Three plastic breaker poles, stacked side by side, have to be joined for good. The stack is 53.4 mm wide. Measured from either outer face, each fastening point has a round seat 4.5 mm in diameter and 1.6 mm deep. The hole between the seats is 2.3 mm at its narrowest.

The joint closes against plastic and must not crack it. Nothing may stand proud of the outer faces, because other breakers sit against them. In a short circuit, arc gas pushes the halves of each case apart. We have no pressure figure yet, so state what pull one fastening can bear. The breaker is never reopened. There are six points per breaker, 600,000 a year.

A permanent joint through 50.2 mm of plastic (53.4 less two 1.6 mm seats) suits a hollow rivet. A thin tube end rolls over with little force, while upsetting a solid shank would press hard on the seats. I cut it from soft brass tube with 3 µm of nickel.

The outside diameter is 2.2 mm, which passes the 2.3 mm hole. The wall is 0.3 mm. The section is π/4 x (2.2² − 1.6²) = 1.8 mm², so at about 100 MPa one rivet bears roughly 180 N before it stretches. The pressure test must show whether six are enough.

The rolled ends are 3.6 mm across. They bear on a ring 0.65 mm wide round the hole and leave room for the tool in the 4.5 mm seat. At 0.3 mm thick they stay 1.3 mm below the outer face.

CAD program (build123d, mm):

```python
"""Rivet."""

from build123d import *

POLES = 3
PITCH = 17.8
RIVET_D = 2.2
RIVET_WALL = 0.3
RIVET_HEAD = 3.6
RIVET_SINK = 1.6
RIVET_GRIP = POLES * PITCH - 2 * RIVET_SINK

with BuildPart() as rivet:
    Cylinder(RIVET_D / 2, RIVET_GRIP)
    with Locations(*[(0, 0, s * (RIVET_GRIP + RIVET_WALL) / 2) for s in (1, -1)]):
        Cylinder(RIVET_HEAD / 2, RIVET_WALL)
    Hole(RIVET_D / 2 - RIVET_WALL)
    fillet(rivet.edges().filter_by(GeomType.CIRCLE).group_by(SortBy.RADIUS)[0], 0.4)

result = rivet.part
```
